In a three-cylinder water pump, this part turns the motion of an eccentric into the stroke of a plunger. The eccentrics are hardened steel, 41.94 mm across and 12 mm wide, 5 mm off the crank axis and 32 mm apart on a one-piece crankshaft that is fed in from one end. The plunger's hardened 8 mm pin moves between 33 and 43 mm from the crank axis. It crosses a fork with an 8 mm slot that ends 7.2 mm beyond the pin's centre.

The crank turns at 1,725 rpm in splashed oil. Delivery pushes with 1.56 kN; suction pulls lightly. The plunger's guide, an 18 mm bore, begins 31 mm from the crank axis; nothing else is nearer than 36 mm. Yearly need: 9,000.

The pin's travel sets the centre distance at 38 mm. A split big end would need a cap and screws. Since the eccentrics can be passed through from the end, I keep the ring closed, with a small flare at both mouths to lead them in.

At 9,000 a year a die-casting pays. A380 aluminium runs directly on the hardened steel in oil, without bushes. The big end is 12 mm wide with a 4 mm wall, and its pressure is under 4 MPa. The small eye is 7.8 mm wide, which leaves 0.1 mm a side in the fork. Its 13.5 mm outside diameter clears the slot's end by 0.45 mm. There the pressure is 1.56 kN / (8 × 7.8 mm) = 25 MPa.

A 2 mm hole in the eye's far end lets oil reach the pin, on the side that delivery leaves unloaded. The shank, about 12.4 × 7.8 mm, sees 16 MPa. Both bores are finished in one set-up to keep them parallel.

The part in FreeCAD (millimetres):

```python
"""Connecting rod. The origin is the big end's centre, 5 mm off the crank axis; X runs to the small eye, Z along the crank."""

import math

import FreeCAD as App
import Part
from FreeCAD import Vector

THROW_D = 42
THROW_W = 12
ROD_L, BIG_END_D, EYE_D, EYE_W, PIN_D, OIL_HOLE = 38, 50, 13.5, 7.8, 8, 2
EYE_BORE = PIN_D + 0.04

ORIGIN = Vector(0, 0, 0)
Z_AXIS = Vector(0, 0, 1)


def polygon_face(points):
    return Part.Face(Part.makePolygon([*points, points[0]]))


def spindle(points):
    """Revolves an outline of (diameter, z) about Z, solid to the axis."""
    outline = [(0, points[0][1]), *[(d / 2, z) for d, z in points], (0, points[-1][1])]
    return polygon_face([Vector(r, 0, z) for r, z in outline]).revolve(ORIGIN, Z_AXIS, 360)


def rod_shank():
    """Upper half of the shank and eye, its sides drafted by 2 degrees."""
    h = EYE_W / 2
    draft = h * math.tan(math.radians(2))
    eye_r = EYE_D / 2

    # The root section swept towards each side of the eye gives the widening web
    root = polygon_face([
        Vector(20, -6, 0),
        Vector(20, 6, 0),
        Vector(20, 6 - draft, h),
        Vector(20, draft - 6, h),
    ])
    left = root.extrude(Vector(ROD_L - 20, eye_r - 6, 0))
    right = root.extrude(Vector(ROD_L - 20, 6 - eye_r, 0))

    # Half cone round the end of the eye
    eye = polygon_face([
        Vector(ROD_L, 0, 0),
        Vector(ROD_L, -eye_r, 0),
        Vector(ROD_L, draft - eye_r, h),
        Vector(ROD_L, 0, h),
    ]).revolve(Vector(ROD_L, 0, 0), Z_AXIS, 180)
    return left.fuse(right).fuse(eye).removeSplitter()


def rod_casting():
    big_end = spindle([(BIG_END_D, 0), (BIG_END_D - 0.4, THROW_W / 2)])
    flare = spindle([(THROW_D - 1, THROW_W / 2 - 1.4), (THROW_D + 1.2, THROW_W / 2)])  # the flare stays as a lead-in
    half = big_end.fuse(rod_shank()).cut(flare)
    return half.fuse(half.mirror(ORIGIN, Z_AXIS)).removeSplitter()


throw_bore = Part.makeCylinder(THROW_D / 2, THROW_W, Vector(0, 0, -THROW_W / 2))
eye_bore = Part.makeCylinder(EYE_BORE / 2, THROW_W, Vector(ROD_L, 0, -THROW_W / 2))
oil_hole = Part.makeCylinder(OIL_HOLE / 2, EYE_D, Vector(ROD_L, 0, 0), Vector(1, 0, 0))

result = rod_casting().cut(throw_bore).cut(eye_bore).cut(oil_hole).removeSplitter()
Part.show(result)
```
